A drone's tail has a small inspection opening in its port flank, through which a technician checks three motor leads. Its cover needs something to rest on and screw into.

Requirements, in mm aft of the nose and above the floor:
- The opening runs from 1,130 to 1,219 and from 197 to 214, with corners of 3 radius, in a skin 1 thick. The cover is as thick as the skin and flush with it.
- The flank is curved both ways. At height 206 it stands about 38 from the centreline at the front of the opening and 31 at the back.
- Two M2.5 screws at 1,136 and 1,213, height 206, square to the skin. They go into threaded inserts 4 long, which take a 3.5 hole; the tips reach 6 below the outside.
- At least 60 x 10 stays open to see the leads, which pass at height 208.
- This bay may get wet; the electronics are behind a sealed bulkhead.
- Yearly need: 150.

Since the bay may get wet, no seal is needed, and the ledge can be a plain frame of one thickness. It is 1 mm thick and follows the flank's double curve, with two bosses that point along the local normals. Printed PA12 makes that in one piece, where a bent strip would need bosses added.

The frame reaches 4 mm past the opening all round, which is the glued lap on the skin. It lies 0.15 mm below the skin for the glue, so the cover rests almost flush.

The window is 65 x 12 mm. Above and below it, 2.5 mm of ledge show inside the opening and carry the cover's long edges. At the ends 12 mm remain, because the bosses stand there. They are 7.5 mm across, 2 mm of wall round each 3.5 mm hole, and closed at the bottom, so an insert pushed too deep or a chip from its thread doesn't fall among the leads. Whatever is dropped beside the bosses can still fall through the window.

The part in CadQuery (millimetres):

```python
"""Side ledge."""

import math
import cadquery as cq

BOND = 0.15  # glue line between a skin and what it covers
HULL_WALL = 1
HULL = [
    (0, 0, 212, 212, 212, 2, 2),
    (10, 15, 203, 220, 211, 2, 2),
    (35, 34, 198, 233, 213, 2, 2),
    (80, 57, 191, 256, 217, 2, 2.1),
    (150, 80, 183, 290, 222, 2.1, 2.3),
    (250, 94, 175, 327, 228, 2.15, 2.4),
    (370, 97, 169, 351, 230, 2.15, 2.4),
    (500, 92, 164, 355, 228, 2.15, 2.4),
    (630, 83, 163, 339, 223, 2.15, 2.4),
    (760, 72, 165, 310, 216, 2.15, 2.4),
    (900, 59, 168, 275, 208, 2.1, 2.3),
    (1050, 45, 170, 245, 201, 2.1, 2.2),
    (1200, 34, 169, 226, 196, 2, 2),
    (1330, 28, 166, 220, 193, 2, 2),
    (1400, 27, 165, 219, 192, 2, 2),
    (1440, 27, 165, 219, 192, 2, 2),
]
SIDE_DOOR = ([(1130, 197), (1219, 197), (1219, 214), (1130, 214)], 3)
DOOR_SCREWS = [(1136, 206), (1213, 206)]
LEDGE_T = 1


def curve(xs, ys):
    """The natural cubic spline through the points, as a function."""
    steps = [b - a for a, b in zip(xs, xs[1:])]
    rates = [(b - a) / h for a, b, h in zip(ys, ys[1:], steps)]
    gain, load = [0], [0]
    for k in range(1, len(steps)):
        pivot = 2 * (steps[k - 1] + steps[k]) - steps[k - 1] * gain[-1]
        gain.append(steps[k] / pivot)
        load.append((6 * (rates[k] - rates[k - 1]) - steps[k - 1] * load[-1]) / pivot)
    bends = [0]
    for g, f in zip(gain[::-1], load[::-1]):
        bends = [f - g * bends[0]] + bends

    def value(x):
        k = min(max(sum(a <= x for a in xs) - 1, 0), len(steps) - 1)
        t = (x - xs[k]) / steps[k]
        return ys[k] + t * (ys[k + 1] - ys[k]) - steps[k] ** 2 * t * (1 - t) * ((2 - t) * bends[k] + (1 + t) * bends[k + 1]) / 6

    return value


def faired(rows, scale=lambda s: s):
    """A function that gives the row at any station."""
    columns = [curve([scale(r[0]) for r in rows], [r[k] for r in rows]) for k in range(1, len(rows[0]))]
    return lambda s: [column(scale(s)) for column in columns]


def spaced(a, b, count):
    """Evenly spaced stations from a to b."""
    return [a + (b - a) * k / (count - 1) for k in range(count)]


def oval(turn, half, low, high, widest, above=2, below=2):
    """A point, across and up, of a section that is an ellipse at a fullness of 2 and squarer beyond."""
    c, s = math.cos(turn), math.sin(turn)
    power = above if s > 0 else below
    reach = (abs(c) ** power + abs(s) ** power) ** (-1 / power)
    return half * c * reach, widest + (high - widest if s > 0 else widest - low) * s * reach


def ring(points):
    spline = cq.Edge.makeSpline(points, periodic=True, parameters=list(range(len(points) + 1)))
    return cq.Wire.assembleEdges([spline])


def turns(count=36, seam=-1):
    return [2 * math.pi * k / count + seam * math.pi / 2 for k in range(count)]


def across(opening, grow=0.0, x0=-150, x1=150):
    """An opening's outline, grown all round and drawn across the aircraft."""
    corners, radius = opening
    outline = cq.Workplane("YZ", origin=(x0, 0, 0)).polyline(corners).close()
    if grow:
        outline = outline.offset2D(grow, "intersection")
    return outline.extrude(x1 - x0).edges("|X").fillet(radius + grow)


hull_row = faired(HULL, math.sqrt)


def hull_section(y, depth=0.0):
    """The fuselage's row at y, 'depth' under the outside."""
    row, ahead = hull_row(y), hull_row(y + 0.01)
    return [v + way * depth * math.hypot(1, (w - v) / 0.01) for v, w, way in zip(row, ahead, (-1, 1, -1, 0, 0, 0))]


def hull(y, turn, depth=0.0):
    x, z = oval(math.pi / 2 - turn, *hull_section(y, depth))
    return cq.Vector(x, y, z)


def half_width(y, z, depth=0.0):
    half, low, high, widest, above, below = hull_section(y, depth)
    power, height = (above, high - widest) if z > widest else (below, widest - low)
    return half * (1 - (abs(z - widest) / height) ** power) ** (1 / power)


def on_hull(y, z, side=1):
    """The place on the fuselage's flank, with z pointing out of it."""
    x = half_width(y, z)
    normal = (side, (x - half_width(y + 0.01, z)) / 0.01, (x - half_width(y, z + 0.01)) / 0.01)
    return cq.Plane(origin=(side * x, y, z), normal=normal)


def hull_body(depth, front, back):
    """All of the fuselage that lies 'depth' or more under its outside, between two stations."""
    stations = spaced(front, back, max(5, round((back - front) / 25)))
    loft = cq.Solid.makeLoft([ring([hull(y, t, depth) for t in turns(32)]) for y in stations])
    return cq.Workplane(obj=loft)


INSIDE = HULL_WALL + BOND


def pin(place, d, top, bottom):
    """A round bar on the z axis of this place."""
    return cq.Workplane(place).workplane(offset=bottom).circle(d / 2).extrude(top - bottom)


def door_screws():
    return [on_hull(y, z) for y, z in DOOR_SCREWS]


def ledge(band, screws, d, front, back, boss=INSIDE + 0.5):
    """A bonded strip under a seam, with blind bosses for the inserts, which begin 'boss' under the outside."""
    part = hull_body(INSIDE, front, back).intersect(band).cut(hull_body(INSIDE + LEDGE_T, front, back))
    for place in screws:
        part = part.union(pin(place, d + 4, -boss, -9)).cut(pin(place, d, 0, -7.8))
    return part


window = ([(DOOR_SCREWS[0][0] + 6, 199.5), (DOOR_SCREWS[1][0] - 6, 199.5), (DOOR_SCREWS[1][0] - 6, 211.5), (DOOR_SCREWS[0][0] + 6, 211.5)], 2)

result = ledge(across(SIDE_DOOR, 4, x0=0).cut(across(window)), door_screws(), 3.5, 1110, 1240)
```
